Two exchangeable rotors push onto the motor shaft of a mini centrifuge by way of this part. It must centre them, turn them and hold them at 6,000 rpm. Heights are from the foot of the rotor's cone, in mm.

- Rotor bore: a cone of 8° a side, narrowing to 8.2 at z 7.5; from z 8.55 it opens at 35° to 10.6. Below z 0 its sleeve, 14.4 across, has six gaps 2.7 wide between pointed teeth that end at z −6.
- An O-ring, 5 inside and 2 thick, is to draw the rotor down. Its centre belongs at z 9.1.
- Shaft: 3.175, knurled, end at z 4.25; this sets the height.
- Motor screws end at z −8.6. A cover with a 21 mm hole is lowered over the part later.
- Torque 0.016 N m. Drips from the rotor must not reach the motor.
- 20,000 a year.

I mould the hub in acetal, which slides in the rotor's bore and is tough enough to be pressed on a knurl. It is fed on its axis, and one cavity forms the whole cone, so no seam throws the rotor off centre.

The cone matches the bore: 10.3 mm at its foot, 8.2 mm at z 7.5. Above it lies the O-ring's groove, 5 mm across its floor and 2.6 mm wide. Two slides form it. The ring stands out to 9 mm, so it must squeeze through the 8.2 mm throat and then bears on the step. The head above is only 7.9 mm and leads the rotor on.

Two lobes, 2.4 mm wide, enter the 2.7 mm gaps. Their tops are roofed, so they slide off the pointed teeth instead of resting on them.

At the bottom a 17 mm disc flings drips outward, and still passes the cover's hole. The 3.2 mm bore is blind: the shaft's end on its floor sets the height.

The part in OpenSCAD (millimetres):

```openscad
// Hub. From below: a disc that flings drips off the motor, two roofed lobes, the cone and the O-ring's groove. The shaft's end on the bore's floor sets its height.

$fn = 96;
eps = 0.01;

DECK = 54;
DAIS_H = 3;
SHAFT_L = 16;
GROMMET_H = 6.5;
SHEET = 1;
GROMMET_Z = DECK + DAIS_H;
MOTOR_Z = GROMMET_Z + (GROMMET_H - SHEET) / 2;
HUB_Z = DECK + 17.5;
HUB_H = 12;
HUB_UNDER = 7.5;
HUB_BORE = 3.2;
SLINGER_D = 17;
SLINGER_T = 1;
THROAT = 8.2;
CONE_H = 7.5;
CONE_ANGLE = 8;
RING_BORE = 5;
GROOVE_W = 2.6;
SLEEVE_D = 14.4;
LOBE_W = 2.4;
LOBE_TOP = -0.4;

function slope(angle) = tan(angle);

// A round post, d across at z0, that narrows toward z1.
module post(d, z0, z1, draft = 0.75) {
    translate([0, 0, z0])
        cylinder(h = z1 - z0, r1 = d / 2, r2 = d / 2 - (z1 - z0) * slope(draft));
}

// A profile of y, z points, drawn along x.
module across(profile, x0, x1) {
    translate([x0, 0, 0])
        rotate([90, 0, 90])
            linear_extrude(height = x1 - x0)
                polygon(profile);
}

// A profile of r, z points, turned about z.
module turned(profile) {
    rotate_extrude()
        polygon(profile);
}

function cone_r(z) = THROAT / 2 + (CONE_H - z) * slope(CONE_ANGLE);

disc = SLINGER_T - HUB_UNDER;
groove = RING_BORE / 2;
head = THROAT / 2 - 0.15;
half = LOBE_W / 2;
bore = HUB_BORE / 2;
floor = MOTOR_Z + SHAFT_L - HUB_Z;

module lobes() {
    intersection() {
        across([
            [-half - 0.05, disc - eps],
            [half + 0.05, disc - eps],
            [half, LOBE_TOP - half],
            [0, LOBE_TOP],
            [-half, LOBE_TOP - half]
        ], -SLEEVE_D, SLEEVE_D);
        post(SLEEVE_D + 0.4, disc - eps, 0);
    }
}

module hub() {
    difference() {
        union() {
            lobes();
            turned([
                [0, -HUB_UNDER],
                [SLINGER_D / 2, -HUB_UNDER],
                [SLINGER_D / 2 - 0.05, disc],
                [cone_r(0) + 0.07, disc],
                [cone_r(0), 0],
                [THROAT / 2, CONE_H],
                [groove, CONE_H],
                [groove, CONE_H + GROOVE_W],
                [head, CONE_H + GROOVE_W],
                [head - 0.05, HUB_H - 0.8],
                [head - 0.8, HUB_H],
                [0, HUB_H]
            ]);
        }
        turned([
            [0, -HUB_UNDER - eps],
            [bore + 0.5, -HUB_UNDER - eps],
            [bore + 0.5, -HUB_UNDER],
            [bore + 0.05, 0.5 - HUB_UNDER],
            [bore, floor - 6],
            [bore, floor],
            [0, floor]
        ]);
    }
}

hub();
```
